Three flat 800 W motors drive a robot's main axes, and this part holds each motor's stator, front bearing and seal. Heights count from the face of the reducer's fixed ring, which is 135 mm across, stands 3 mm out of a 170 mm round mount and must centre the motor. Sixteen M8 heads, 8 mm high, stand on that face on a 120 mm circle. A 20 × 30 × 4 seal keeps the reducer's grease in at the shaft, and a 135 × 2 O-ring, in a chamfer of the mount round the ring, seals against this part's end face. The 20 × 32 × 7 bearing lies at 7 to 14 and must float on a wave spring that needs 1.5 mm. The stator, 115 × 26, starts at 14; the rear cover lands at 43 with a 115 mm spigot, and two M4 screws on a 130 mm circle hold it. Four M8 bolts on a 150 mm circle run through everything. A cable plug sits on a flat 73 mm from the axis, with M4 screws at ±14 and height 18. The reducer must be greased from outside. The stator gives 3.8 N m and heat. Volume: 2,400 a year.

Nearly every surface here is round about one axis, so the housing is turned from 6061-T6 and then milled and drilled. Aluminium carries the stator's heat outward, through a wall that is still 15.5 mm thick at the flats.

A 135 mm recess, 3.3 mm deep, fits over the reducer's ring and centres the motor, with 0.3 mm left axially so that the mount takes the clamping. Sixteen pockets of 14 mm clear the screw heads by 0.5 mm in height and leave a 5 mm floor under the stator room.

The bearing bore is 32.01 mm, so the outer ring can slide on its spring. The stator is bonded in the 115 mm bore against a narrow shoulder.

Four flats 146 mm apart trim the 170 mm round, and the plug takes one of them. An earth thread lies under the plug. Two grease ports enter the same flat and pass between the head pockets to the reducer.

CAD program (build123d, mm):

```python
"""Motor housing."""

import math
from build123d import *

STOCK = 2.5
SLIP = 0.01  # play of the bearing's outer ring, which floats
PITCH = {3: 0.5, 4: 0.7, 5: 0.8, 6: 1, 8: 1.25, 10: 1.5}
CLEAR = {3: 3.4, 4: 4.5, 5: 5.5, 6: 6.6, 8: 9, 10: 11, 16: 18}
HEAD_ROOM = {3: 6.5, 4: 8, 5: 10, 6: 11, 8: 14, 10: 18}
X, Y, Z = Vector(1, 0, 0), Vector(0, 1, 0), Vector(0, 0, 1)
SIDES = (1, -1)
DRIVE_D, DRIVE_FLATS, DRIVE_PCD = 170, 146, 150
MOTOR_SKIRT = 3
SPLINE_GAP = 0.3
STATOR_D = 115
STATOR_AT = 14
BELL_AT = 43
WAVE_40 = (64, 11, 32, 102, 53, 135, 17, 16, (10, 50, 8), (8, 120, 16))


def frame(at, z=Z, x=None, spin=0):
    """A place with its z along a direction."""
    z = Vector(z).normalized()
    return Plane(at, x_dir=x or (Y if abs(z.X) > 0.9 else X), z_dir=z).location * Rot(0, 0, spin)


def moved(place, *point):
    return (place * Pos(*point)).position


def ring_of(pcd, count, centre=(0, 0, 0), normal=Z, start=0):
    """Points of a bolt circle."""
    return [moved(frame(centre, normal, spin=start + 360 * k / count), pcd / 2, 0, 0) for k in range(count)]


def spline_ring(wave, centre):
    """The screws of a circular spline."""
    return ring_of(*wave[9][1:], centre, start=180 / wave[9][2])


def section(points, edge=0.5):
    """Half section through (diameter, z) points, counter-clockwise. Outside corners are broken by edge, or by a third number."""
    flat, out = [Vector(p[0] / 2, 0, p[1]) for p in points], []
    for k, here in enumerate(flat):
        back, on = flat[k - 1] - here, flat[(k + 1) % len(flat)] - here
        outside = here.X > 0 and back.cross(on).Y > 0 and abs(back.dot(on)) < 1e-6
        size = points[k][2] if len(points[k]) > 2 else min(edge, math.floor(min(back.length, on.length) / 0.3) / 10) * outside
        out += [here + back.normalized() * size, here + on.normalized() * size] if size else [here]
    return Face(Wire.make_polygon(out))


def outline(points, plane=Plane.XY):
    """A polygon through (u, v, corner radius) points."""
    flat, arcs = [Vector(p[0], p[1]) for p in points], []
    for k, here in enumerate(flat):
        back, on = (flat[k - 1] - here).normalized(), (flat[(k + 1) % len(flat)] - here).normalized()
        r, half = points[k][2] if len(points[k]) > 2 else 0, math.radians(back.get_angle(on)) / 2
        arcs.append((here + back * (r / math.tan(half)), here + (back + on).normalized() * (r / math.sin(half) - r), here + on * (r / math.tan(half))) if r else (here,) * 3)
    return joined(arcs, plane)


def joined(arcs, plane):
    edges = []
    for (a, b, c), following in zip(arcs, arcs[1:] + arcs[:1]):
        edges += [Edge.make_three_point_arc(a, b, c)] if (a - c).length > 1e-6 else []
        edges += [Edge.make_line(c, following[0])] if (c - following[0]).length > 1e-6 else []
    return Face(Wire(edges)).transform_shape(plane.reverse_transform)


def oblong(u0, u1, v0, v1, r=0, plane=Plane.XY):
    return outline([(u0, v0, r), (u1, v0, r), (u1, v1, r), (u0, v1, r)], plane)


def plain(points, along, d, depth, head=0, sunk=0):
    """Plain holes of this depth, counterbored if head is given."""
    return [dict(kind="hole", at=Vector(p), along=along, d=d, depth=depth, head=head, sunk=sunk) for p in points]


def clear(points, along, m, depth, sunk=0):
    return plain(points, along, CLEAR[m], depth, HEAD_ROOM[m] if sunk else 0, sunk)


def tapped(points, along, m, depth, through=False, spot=0, fine=0):
    """Tapped holes; spot is a spot face that deep, from which the depth counts; fine is a pitch other than the coarse one."""
    pitch = fine or PITCH[m]
    drilled = depth if through else depth + math.ceil(4 * pitch) / 2
    return [dict(kind="hole", at=Vector(p) - along * spot, along=along, d=round(m - pitch, 1), depth=drilled + spot, tap=m, pitch=pitch, tap_depth=depth + spot, blind=not through, head=HEAD_ROOM[m] if spot else 0, sunk=spot) for p in points]


def port(points, along, m, depth, spot=0):
    """Grease holes, tapped at the mouth for a plug."""
    return [cut | {"depth": depth + spot} for cut in tapped(points, along, m, m + 3, spot=spot)]


def flat(at, along, across, long, wide, stock=STOCK):
    """An open face that ends at "at"."""
    return [dict(kind="flat", at=Vector(at) - along * stock, along=along, across=across, long=long, wide=wide, depth=stock, r=0)]


def cutter(cut):
    """What one feature takes away."""
    if cut["kind"] in ("pocket", "flat"):
        sketch = oblong(-cut["long"] / 2, cut["long"] / 2, -cut["wide"] / 2, cut["wide"] / 2, cut["r"])
        return Solid.extrude(sketch, Z * cut["depth"]).moved(frame(cut["at"], cut["along"], cut["across"]))
    d, depth = cut["d"], cut["depth"]
    if cut["kind"] == "seat":
        lead, inner = 0.5 * cut["fit"], cut["spigot"]
        wall = [(d + 2 * lead, 0), (d, lead), (d, depth)] if lead and not inner else [(d, 0), (d, depth)]
        points = [(inner, 0), *wall, (inner, depth)]
    else:
        wide, deep = (cut["tap"], cut["tap_depth"]) if "tap" in cut else (cut["ream"], cut["ream_depth"]) if "ream" in cut else (d, depth)
        mouth = [(cut["head"], 0), (cut["head"], cut["sunk"]), (wide, cut["sunk"])] if cut["head"] else [(wide, 0)]
        end = [(d, deep), (d, depth), (0, depth + 0.3 * d)] if cut.get("blind") else [(0, depth)]
        points = [(0, 0), *mouth, (wide, deep), *end]
    return Solid.revolve(section(points, 0), 360, Axis.Z).moved(frame(cut["at"], cut["along"]))


def machine(cuts):
    """Faces and seats one after the other, then all holes."""
    for cut in cuts:
        if cut["kind"] != "hole":
            add(cutter(cut), mode=Mode.SUBTRACT)
    for way in dict.fromkeys(tuple(cut["along"]) for cut in cuts if cut["kind"] == "hole"):
        add([cutter(cut) for cut in cuts if cut["kind"] == "hole" and tuple(cut["along"]) == way], mode=Mode.SUBTRACT)


def four_flats(z0, z1):
    return [cut for way in (X, Y, -X, -Y) for cut in flat(way * DRIVE_FLATS / 2 + Z * (z0 + z1) / 2, -way, way.cross(Z), 92, z1 - z0 + 2, (DRIVE_D - DRIVE_FLATS) / 2)]


def through_bolts(top, depth):
    return clear(ring_of(DRIVE_PCD, 4, (0, 0, top), start=45), -Z, 8, depth)


FRONT_BEARING_AT = 7
BELL_PCD = 130
WAVE_SPRING = (26, 31.5, 0.3, 1.5)
MOTOR_FLOOR = STATOR_AT - 0.5
SPRING_SEAT = FRONT_BEARING_AT - WAVE_SPRING[3]
MOTOR_EARTH = frame((-9, -DRIVE_FLATS / 2, 31), -Y, X)
MOTOR_PLUG_SCREWS = [(x, -DRIVE_FLATS / 2, 18) for x in (-14, 14)]
MOTOR_PORTS = port([(s * 22.5, -DRIVE_FLATS / 2, 4.5) for s in SIDES], Y, 5, 39)  # inlet and outlet of the reducer's grease
MOTOR_HOUSING_CUTS = (
    four_flats(-MOTOR_SKIRT, BELL_AT) + through_bolts(BELL_AT, BELL_AT + MOTOR_SKIRT) + tapped(ring_of(BELL_PCD, 2, (0, 0, BELL_AT)), -Z, 4, 10) + tapped(MOTOR_PLUG_SCREWS, Y, 4, 8)
    + tapped([MOTOR_EARTH.position], Y, 5, 9)
    + plain(spline_ring(WAVE_40, (0, 0, SPLINE_GAP)), Z, HEAD_ROOM[8], 8.2, HEAD_ROOM[8], 8.2)  # room for the heads of the spline's screws
    + MOTOR_PORTS + plain([(cut["at"].X, -37, SPLINE_GAP) for cut in MOTOR_PORTS], Z, 4, 3.5)
)
MOTOR_HOUSING_SECTION = section([
    (30, SPLINE_GAP), (WAVE_40[5], SPLINE_GAP), (WAVE_40[5], -MOTOR_SKIRT), (DRIVE_D, -MOTOR_SKIRT), (DRIVE_D, BELL_AT), (STATOR_D, BELL_AT), (STATOR_D, STATOR_AT), (108, STATOR_AT),
    (108, MOTOR_FLOOR), (32 + SLIP, MOTOR_FLOOR), (32 + SLIP, SPRING_SEAT), (WAVE_SPRING[0] - 1, SPRING_SEAT), (WAVE_SPRING[0] - 1, SPLINE_GAP + 4), (30, SPLINE_GAP + 4)])

with BuildPart() as piece:
    revolve(MOTOR_HOUSING_SECTION, Axis.Z)
    machine(MOTOR_HOUSING_CUTS)

result = piece.part
```
